This is the tilting body of a robot wrist. Datum: the point where the tilt axis (y) meets the tool axis (z).

- It swings in a fork 76 mm wide. Until the bearing hub is in, the fork's near side is open 74 mm across on the tilt axis.
- Tilt reducer's output at y 34: 70 mm pilot, six M4 threads at 30.5 mm radius, at ±22.5°, ±157.5°, −67.5° and −112.5° from x toward z. Inside it, the end screw of the reducer's shaft, 6 mm across, stands out to y 32. The reducer takes its grease from this body.
- Bearing hub at y −36: 40 mm spigot, four M4 screws on a 49 mm circle.
- Tool drive's sleeve at z 43: 65 mm spigot, 7 long, four M4 at (±28.5, ±28.5). Behind it, parts 60 mm across reach back to z 30 and parts 23 mm across to z 21.
- A mitre gear 27 mm across runs on each axis near the centre, in grease.
- Peak torque 74 N m; 300 a year; coolant mist.

Three bores meet inside a small block at the end of the arm, where mass counts. I have it sand cast in A356, parted on the middle plane, and mill it from four sides.

The outline is a 48 mm radius about the tilt axis that runs into a flat front at z 43. At 72 mm wide it clears the fork by 2 mm on each side.

The reducer's screws can't be reached from the fork's far side, so they go in from the near side, through 8 mm counterbores 61 mm long. They stand three to each side of the tool drive's bores. At peak each carries 74/(6 × 0.0305) = 404 N in shear.

The front bore steps from 65 to 61 to 30 mm, and the near one is 40 mm; where they meet, the mitre gears have their room. All of it is one grease space, filled through an M10 × 1 port at the back. A slot in the far face marks zero tilt.

CAD program (OpenSCAD, mm):

```openscad
// Wrist body.

$fn = 96;
eps = 0.01;

CLEAR_4 = 4.5;  // ISO 273, medium
PITCH_4 = 0.7;  // ISO metric coarse
DRILL_POINT = 0.3;  // length of a 118 degree point, in diameters
LEAD_IN = 0.5;  // chamfer of bores, spigots and shaft ends
DRAFT = 1.5;

NOTCH_W = 4;
NOTCH_L = 10;
NOTCH_DEPTH = 6;

COVER_STOCK = 2;
HAT_OUT_D = 70;
HAT_OUT = 34;
HAT_OUT_SCREWS = [for (side = [1, -1], a = [67.5, 112.5, 157.5]) 30.5 * [cos(90 + side * a), sin(90 + side * a)]];
WRIST_R = 48;
WRIST_HALF = 36;
WRIST_FACE = 43;
WRIST_OUTLINE = [[0, 0, WRIST_R], [WRIST_HALF - 5, WRIST_FACE - 1, 5], [5 - WRIST_HALF, WRIST_FACE - 1, 5]];  // x, z, radius
WRIST_GROW = 0.5;
CUP_D = 60;
HUB_SCREWS = [for (a = [0 : 90 : 270]) 49 / 2 * [cos(a), sin(a)]];
SLEEVE_SCREWS = [for (u = [-28.5, 28.5], v = [-28.5, 28.5]) [u, v]];
SKIRT_D = 65;  // diameter and length of the spigot on the tool drive's sleeve
SKIRT_L = 7;

// The holes go down from z = 0.

// Flat floor, with a lead-in
module bore(d, depth, thru = false) {
    r = d / 2;
    floor_z = -depth - (thru ? eps : 0);
    rotate_extrude()
        polygon([[0, eps], [r + LEAD_IN, eps], [r + LEAD_IN, 0], [r, -LEAD_IN], [r, floor_z], [0, floor_z]]);
}

module tap(d, pitch, depth) {
    pilot = d - pitch;
    deep = depth + ceil(5 * pitch) / 2;
    rotate_extrude()
        polygon([[0, eps], [d / 2, eps], [d / 2, -depth], [pilot / 2, -depth],
                 [pilot / 2, -deep], [0, -deep - DRILL_POINT * pilot]]);
}

// Through hole with a spot face or counterbore above the face
module spotted(d, depth, spot_d, spot_h) {
    translate([0, 0, -depth - eps])
        cylinder(d = d, h = depth + 2 * eps);
    cylinder(d = spot_d, h = spot_h + eps);
}

module at_points(points) {
    for (p = points)
        translate([p[0], p[1], 0])
            children();
}

// Drawn out to both sides of the parting plane with draft
module wrist_body_outside() {
    high = WRIST_HALF + COVER_STOCK;
    rotate([90, 0, 0])
        hull()
            for (c = WRIST_OUTLINE, side = [0, 1])
                translate([c[0], c[1], 0])
                    mirror([0, 0, side])
                        cylinder(r1 = c[2] + WRIST_GROW, r2 = c[2] + WRIST_GROW - high * tan(DRAFT), h = high, $fn = 180);
}

// What is left inside the machined faces
module machined_faces() {
    translate([-2 * WRIST_R, -WRIST_HALF, -2 * WRIST_R])
        cube([4 * WRIST_R, 2 * WRIST_HALF, 2 * WRIST_R + WRIST_FACE]);
}

module hub_side_holes() {
    translate([0, -WRIST_HALF, 0])
        rotate([90, 0, 0]) {
            bore(40, WRIST_HALF + 17);
            at_points(HUB_SCREWS) tap(4, PITCH_4, 10);
        }
    translate([0, HAT_OUT - 9, 0])
        rotate([90, 0, 0])
            at_points(HAT_OUT_SCREWS) spotted(CLEAR_4, 9, 8, WRIST_HALF + HAT_OUT - 9);
}

module far_bores() {
    translate([0, WRIST_HALF, 0])
        rotate([-90, 0, 0])
            bore(HAT_OUT_D, WRIST_HALF - HAT_OUT);
    translate([0, HAT_OUT, 0])
        rotate([-90, 0, 0])
            bore(24, HAT_OUT - 17, thru = true);
}

module front_holes() {
    translate([0, 0, WRIST_FACE]) {
        bore(SKIRT_D, SKIRT_L + 0.5);
        at_points(SLEEVE_SCREWS) tap(4, PITCH_4, 9);
    }
    translate([0, 0, WRIST_FACE - 13.5]) {
        cylinder(d = CUP_D + 1, h = 13 - SKIRT_L + eps);
        bore(30, 22);
    }
}

// the tilt reducer, the mitre gears and the tool drive share one room, which is filled here
module grease_tap() {
    translate([0, 0, 1 - WRIST_R])
        rotate([180, 0, 0])
            spotted(10, WRIST_R - 20, 16, 3);
}

// Half of a zero mark: a slot across a rim. With the axis at zero, a gauge blade drops into both halves.
module notch() {
    translate([WRIST_R - 5, WRIST_HALF - NOTCH_DEPTH, 0])
        rotate([-90, 0, 0])
            hull()
                for (out = [NOTCH_W / 2, NOTCH_L])
                    translate([out, 0, 0])
                        cylinder(d = NOTCH_W, h = NOTCH_DEPTH + eps);
}

difference() {
    intersection() {
        wrist_body_outside();
        machined_faces();
    }
    hub_side_holes();
    far_bores();
    front_holes();
    grease_tap();
    notch();
}
```
